An 8 mm proximity switch sits in an 8.1 mm bore and must be held at its set height by an M4 x 5 set screw coming in from the side, without the screw's hard end touching the switch. This small piece passes the force on. Measured outward from the switch's axis, the side hole is 2.6 mm in diameter from the bore's wall to 6 mm, 3.3 mm in diameter to 7.5 mm, and threaded M4 from there to 14.5 mm, where the screw should end. It must not fall into the bore when the switch is taken out. The load is a hand-tightened hex key, in workshop dust; 1,600 pieces a year.

The stepped hole suggests a stepped pin, which is a single turning operation from aluminium rod. Aluminium is softer than the set screw and, anodised, does not rust in the hole.

The head is 3.2 mm in diameter, free in the 3.3 hole but too large for the 2.6 one, so the shoulder at 6 mm keeps the piece in place when the switch is out. The pin is 2.4 mm in diameter and 2.5 long. From the shoulder to the bore's wall is 1.95 mm, so it stands 0.55 mm into the bore and always reaches the switch before the head seats.

A head 3 mm long puts the 5 mm screw between 9 and 14 mm from the axis. With the switch in, everything moves out by about half a millimetre and the screw still ends inside its thread. The tip has a 0.3 mm chamfer.

The part in OpenSCAD (millimetres):

```openscad
// Sensor clamp. Origin: under the head; the pin points to -Z.

$fn = 96;

lead_in = 0.3;
clamp_head_d = 3.2;
clamp_head_length = 3;
clamp_pin_d = 2.4;
clamp_pin_length = 2.5;

module clamp() {
    rotate_extrude()
        polygon([
            [0, -clamp_pin_length],
            [clamp_pin_d / 2 - lead_in, -clamp_pin_length],
            [clamp_pin_d / 2, -clamp_pin_length + lead_in],
            [clamp_pin_d / 2, 0],
            [clamp_head_d / 2, 0],
            [clamp_head_d / 2, clamp_head_length],
            [0, clamp_head_length]
        ]);
}

clamp();
```
